A lathe steady rest has a flat housing, closed above and below by this piece. From its inner face z points outward; x runs forward along the stroke axis, y = 0.

- Rails underneath: x −198 to 9.5, y ±83.5 to ±108. They take M10 screws at x −184, −138, −81.5, −53 and 10 mm dowels at −117.5, −9.5, all at y ±96.5.
- M12 cap screws to the lathe's bracket at x −161.5 and −31.5, y ±96.5. No head may stand above the seat.
- A cylinder block, 59 wide with 4 mm corner radii, butts at x −162. One M8 screw at y 22, z 7.5 pulls with 4.9 kN.
- A 32 mm roller, whose pin head stands 12 mm in past the inner face, runs straight from (−67.2, −6.9) to (−83.2, −62.5) and pushes sideways with 6.4 kN.
- An M10 eye bolt in each long edge.
- Between the rails a slide runs on the inner faces of both covers, with 0.06 mm play in all.
- At most 20 thick; coolant; 400 a year.

The roller's path decides the thickness. It needs a straight track 32.06 mm wide and 12.5 deep, which clears the pin's head by 0.5 mm. In a 17 mm plate, with 1 mm relieved outside, that leaves a 3.5 mm floor.

At 6.4 kN the track walls see high line contact, so I choose 42CrMo4, milled from plate, and induction harden only the track. The inner face, track walls and dowel holes are all ground after hardening, which warps the plate: the roller has only 0.06 mm play between the walls, and the slide as little between the covers.

Outside, the middle is cut 1 mm lower, so the cover seats on two lands above the rails and the bracket screws clamp straight through solid metal. Counterbores 11 and 13 mm deep sink the M10 and M12 heads. Dowel holes are 10.04 mm, a slip fit, so the cover lifts off while the pins stay in the rails.

The rear notch is 60 wide with 3.5 mm corners, inside the block's 4 mm radii. The M8 thread is 17.5 mm deep.

The part in CadQuery (millimetres):

```python
"""Cover. Inner face on z = 0."""

from math import cos, radians, sin, tan
import cadquery as cq


def polar(length, angle, start=(0, 0)):
    return start[0] + length * cos(radians(angle)), start[1] + length * sin(radians(angle))


def both_sides(half):
    return half + [(x, -y) for x, y in reversed(half)]


M8 = (8, 1.25, 6.8)
M10 = (10, 1.5, 8.5)
RUN_OUT = 3  # pitches of drilled hole under a blind thread
WORK_MIN, WORK_MAX, WORK_GAP = 12, 115, 0.5
BACK_STROKE = 5  # further opening: the largest work passes between the guards
OVERTRAVEL = 0.8  # the smallest work is gripped before the piston lands
ROLLER_D = 37
CENTRE_X = 35  # centre roller
SLOT_ANGLE = 37
TRACK_ANGLE = 2 * SLOT_ANGLE  # gives the arm rollers the travel of the centre roller
OPEN_R = (WORK_MAX + ROLLER_D) / 2 + WORK_GAP
STROKE = OPEN_R - (WORK_MIN + ROLLER_D) / 2 + OVERTRAVEL
WORK_X = CENTRE_X + OPEN_R
ARM_AT = polar(OPEN_R, TRACK_ANGLE, (WORK_X, 0))
PLAY = 0.06  # between the covers, and in the slots and tracks, where the grip takes it up
LEAD_IN = 0.5
COVER_T, RAIL_T = 17, 42
HALF_W = 108
FRONT_X, REAR_X = 9.5, -198
FRONT_CORNER_Y, REAR_CORNER = 91, 7.5
LAND_Y, LAND_H, LAND_CHAMFER = 85, 1, 0.6
NOTCH_X, NOTCH_Y = -162, 30
NOTCH_R = 3.5  # left by the end mill
LEDGE_X, LEDGE_Y, LEDGE_DEPTH, LEDGE_R = -154, 31.5, 1.5, 2
BOLT_Y = 96.5
SCREW_XS, MOUNT_XS, DOWEL_XS = (-184, -138, -81.5, -53), (-161.5, -31.5), (-117.5, -9.5)
SCREW_HOLE = 11
SCREW_CBORE = 18
SCREW_SINK = 11
MOUNT_HOLE, MOUNT_CBORE, MOUNT_SINK = 13.5, 20, 13  # for ISO 4762 M12 into the lathe's bracket
DOWEL_D = 10
DOWEL_SINK = 0.3
SLIP_OVER = 0.04
LIFT_X, LIFT_THREAD = -102.5, 17  # for a DIN 580 M10 eye bolt
SIDE_SINK_D = 11.5  # countersink of the lifting holes
SIDE = [(FRONT_X, FRONT_CORNER_Y), (0, HALF_W), (REAR_X + REAR_CORNER, HALF_W), (REAR_X, HALF_W - REAR_CORNER)]
SLOT_IN, SLOT_W = 29, 48  # from the line through the rollers
SLOT_MID = SLOT_IN + SLOT_W / 2
ROOT_R = 0.8  # in the hardened track
CAM_X = -212  # on the shank's middle line
CAM_D = 32
TRACK_W, TRACK_DEPTH, TRACK_OVERRUN = CAM_D + PLAY, 12.5, 2
CAM_AT = polar(SLOT_MID, SLOT_ANGLE + 90, polar(CAM_X, SLOT_ANGLE, ARM_AT))
TRACK_AT = polar((BACK_STROKE - STROKE) / 2, TRACK_ANGLE, CAM_AT)
TRACK_L = BACK_STROKE + STROKE + 2 * TRACK_OVERRUN
CYL_SCREW_Y = 22
CYL_SCREW_Z = 28.5
CYL_SCREW_THREAD = 17.5
THROUGH = 600


def rear_pocket(x, half_w, z, height, r):
    """A cutter from the rear edge up to x, with its two inner corners rounded."""
    return (
        cq.Workplane("XY", origin=(REAR_X, 0, z))
        .box(x - REAR_X, 2 * half_w, height, centered=(False, True, False))
        .edges("|Z and >X")
        .fillet(r)
    )


def tapped_hole(mouth, thread, depth, point=118):
    """A cutter that runs along the local y of the workplane mouth."""
    d, pitch, core = thread
    drilled = depth + RUN_OUT * pitch
    tip = drilled + core / 2 / tan(radians(point / 2))
    return (
        mouth.polyline([(0, 0), (d / 2, 0), (d / 2, depth), (core / 2, depth), (core / 2, drilled), (0, tip)])
        .close()
        .revolve(360, (0, 0), (0, 1))
    )


def countersink(mouth, d):
    return mouth.polyline([(0, 0), (d / 2, 0), (0, d / 2)]).close().revolve(360, (0, 0), (0, 1))


def bolt_rows(xs):
    return [(x, s * BOLT_Y) for s in (1, -1) for x in xs]


LIFT_MOUTH = cq.Workplane("XY", origin=(LIFT_X, -HALF_W, COVER_T / 2))
CYL_SCREW_MOUTH = cq.Workplane("YX", origin=(NOTCH_X, CYL_SCREW_Y, CYL_SCREW_Z - RAIL_T / 2))

cover = cq.Workplane("XY").polyline(both_sides(SIDE)).close().extrude(COVER_T)
cover = cover.cut(rear_pocket(NOTCH_X, NOTCH_Y, 0, COVER_T, NOTCH_R))

# Front bevel
bevel = (
    cq.Workplane("XZ")
    .polyline([(0, COVER_T), (FRONT_X, COVER_T - FRONT_X), (FRONT_X, COVER_T)])
    .close()
    .extrude(HALF_W, both=True)
)
cover = cover.cut(bevel)
long_chamfers = (
    cq.Workplane("YZ", origin=(FRONT_X, 0, COVER_T))
    .pushPoints([(HALF_W, 0), (-HALF_W, 0)])
    .polygon(4, 2 * LAND_CHAMFER)
    .extrude(-THROUGH)
)
cover = cover.cut(long_chamfers)

# Relief between the two mounting lands, and the ledge round the cylinder
relief = cq.Workplane("XY", origin=(0, 0, COVER_T - LAND_H)).box(
    THROUGH, 2 * LAND_Y, LAND_H, centered=(True, True, False)
)
cover = cover.cut(relief)
cover = cover.cut(rear_pocket(LEDGE_X, LEDGE_Y, COVER_T - LEDGE_DEPTH, LEDGE_DEPTH, LEDGE_R))

# Cam track
track = (
    cq.Workplane("XY", origin=(*TRACK_AT, 0))
    .slot2D(TRACK_L + TRACK_W, TRACK_W, TRACK_ANGLE)
    .extrude(TRACK_DEPTH)
    .faces(">Z")
    .edges()
    .fillet(ROOT_R)
)
cover = cover.cut(track)
track_mouth = cover.faces("<Z").val().innerWires()[0]
cover = cover.newObject(track_mouth.Edges()).chamfer(LEAD_IN)

cover = (
    cover.copyWorkplane(cq.Workplane("XY", origin=(0, 0, COVER_T)))
    .pushPoints(bolt_rows(SCREW_XS))
    .cboreHole(SCREW_HOLE, SCREW_CBORE, SCREW_SINK)
    .pushPoints(bolt_rows(MOUNT_XS))
    .cboreHole(MOUNT_HOLE, MOUNT_CBORE, MOUNT_SINK)
    .pushPoints(bolt_rows(DOWEL_XS))
    .cskHole(DOWEL_D + SLIP_OVER, DOWEL_D + 2 * DOWEL_SINK, 90)
)

lift_hole = tapped_hole(LIFT_MOUTH, M10, LIFT_THREAD).union(countersink(LIFT_MOUTH, SIDE_SINK_D))
cover = cover.cut(lift_hole).cut(lift_hole.mirror("XZ"))
cover = cover.cut(tapped_hole(CYL_SCREW_MOUTH, M8, CYL_SCREW_THREAD))

result = cover
```
